A drone's propeller blades fold on pivots, and each pivot needs a fixed core to swing on. With twelve blades a drone, that makes 2,400 a year.

The core stands between two flat aluminium plates, which an M5 screw and lock nut draw together with 5 kN. Stacked round it are a nylon washer of 0.5 mm, the blade's 5.5 mm eye, a second such washer, and a disc spring, 0.4 mm thick and 0.9 mm high when free. The spring gives 140 N when pressed to 0.6 mm, and that is the force we want on the blade, so that it stays where it is put. The screw's tension must not change it.

The blade's bronze bush has an 8.02 mm bore and pulls sideways with up to 1,400 N in flight. It swings only when the rotor starts or is folded. The place is wet and can't be greased.

Length is what matters here. The plates must close on metal, so that the screw can be tight while the blade still swings. Adding up the stack with the spring at its working height gives 5.5 + 0.5 + 0.5 + 0.6 = 7.1 mm, and the sleeve is faced to that. A tenth too short or too long changes the friction noticeably.

The outside is 7.96 mm, which leaves the bush 0.06 mm of play. The bore is 5.1 mm, for the M5 screw. The ring between them has 29 mm², so 5 kN presses it at about 170 MPa. Aluminium would bear that too, but it would wear under the bronze. I use 303 stainless, which also doesn't rust without grease.

It is drilled, turned and parted from bar, then faced at the second end.

The model, in build123d:

```python
"""Pivot sleeve."""

from build123d import *

EYE_T = 5.5
PIVOT_SLEEVE_D = 8
BLADE_HOLE = 5.1
WASHER_T = 0.5
PIVOT_SLEEVE_PLAY = 0.02
SPRING_GAP = 0.6
PIVOT_SLEEVE_L = EYE_T + 2 * WASHER_T + SPRING_GAP
MIN = (Align.CENTER, Align.CENTER, Align.MIN)

with BuildPart() as sleeve:
    Cylinder(PIVOT_SLEEVE_D / 2 - PIVOT_SLEEVE_PLAY, PIVOT_SLEEVE_L, align=MIN)
    Cylinder(BLADE_HOLE / 2, PIVOT_SLEEVE_L, align=MIN, mode=Mode.SUBTRACT)

result = sleeve.part
```
